- Top of a box boom that carries lift rotors at both ends of an unmanned aircraft; 24 a year.
- Datum: the boom's middle, y aft, z up. The boom is 1,800 long, 130 deep and 90 wide over two flat side sheets, 0.6 thick, which are bonded and riveted to this piece.
- Rivets of 3.2 mm sit at y = ±365, ±500, ±635 and ±770, z = 55.
- The boom hangs from bolts at y = -261 and 129. Each end is pulled up by 840 N at y = ±955, so the roof is in compression: 583 N m at the front bolts, 694 at the rear ones.
- Two cable plugs, 36 across and 50 apart fore and aft, must pass through it at y = -255, with a rubber edging.
- Outdoors, in rotor wash.

Compression in a wide flat sheet decides this part. I fold it from 6061 as a shallow channel: 88.5 mm wide to fit between the sides with glue, with 16 mm flanges that take the rivets and hold the edges straight.

At the rear bolts 694 N m over a lever of about 124 mm is 5.6 kN, or 40 MPa in 1.2 mm sheet. The flat buckles near 3.62 x 69,000 x (1.2 / 86)² = 49 MPa. In 1.0 mm the stress would be 47 and the limit 34, so it would fail.

The plug opening is 100 x 46 mm with round ends, which leaves 95 x 41 inside its edging. It lies lengthwise, to cut as little width as possible. The strips beside it carry about 54 MPa, far from yield, and they are too narrow to buckle.

The bends have a 3 mm inside radius, and paint finishes it.

CAD program (OpenSCAD, mm):

```openscad
// Boom roof.

$fn = 96;

BOND = 0.15;  // glue line
SWEEP = 14;
LIFT_DUCT = 566;
SOCKET_DROP = 42;
LOOM_WINDOW = [100, 46];
BOOM_AHEAD = 322;
BOOM_DROP = 126;
BOOM_TILT = 7.9;
BOOM_W = 90;
BOOM_H = 130;
BOOM_LENGTH = 1800;
BOOM_WALL = 1.2;  // a folded roof, bonded and riveted between two flat sides
BOOM_R = 3;
BOOM_FLANGE = 16;
BOOM_SIDE_T = 0.6;
RIVET_D = 3.2;
RIVET_Y = [365, 500, 635, 770];
RIVET_Z = 55;
SIDES = [1, -1];

LIFT_PLUG_TOP = 56;
// the lift socket's plug, seen along the tilted boom
ROOF_WAY_Y = round((BOOM_AHEAD - LIFT_DUCT / cos(SWEEP)) * cos(BOOM_TILT)
                   + (BOOM_DROP - SOCKET_DROP - LIFT_PLUG_TOP) * sin(BOOM_TILT));
CHANNEL_W = BOOM_W - 2 * (BOOM_SIDE_T + BOND);
RIVET_HOLE = RIVET_D + 0.1;
eps = 0.01;


module window(w, h, r) {
    offset(r = r) square([w - 2 * r, h - 2 * r], center = true);
}


// A block from bottom to top, with its two upper corners rounded.
module arch(w, bottom, top, r) {
    hull() {
        for (i = SIDES)
            translate([i * (w / 2 - r), top - r]) circle(r);
        translate([-w / 2, bottom]) square([w, 1]);
    }
}


module channel_profile() {
    z = BOOM_H / 2;
    difference() {
        arch(CHANNEL_W, z - BOOM_FLANGE, z, BOOM_R + BOOM_WALL);
        arch(CHANNEL_W - 2 * BOOM_WALL, z - BOOM_FLANGE - eps, z - BOOM_WALL, BOOM_R);
    }
}


// The boom's roof.
module boom_roof() {
    difference() {
        rotate([90, 0, 0])
            linear_extrude(BOOM_LENGTH, center = true) channel_profile();

        for (end = SIDES, y = RIVET_Y)
            translate([0, end * y, RIVET_Z])
                rotate([0, 90, 0]) cylinder(h = BOOM_W, d = RIVET_HOLE, center = true);

        translate([0, ROOF_WAY_Y, BOOM_H / 2])
            rotate([0, 0, 90])
                linear_extrude(8, center = true)
                    window(LOOM_WINDOW[0], LOOM_WINDOW[1], LOOM_WINDOW[1] / 2 - 0.01);
    }
}


boom_roof();
```
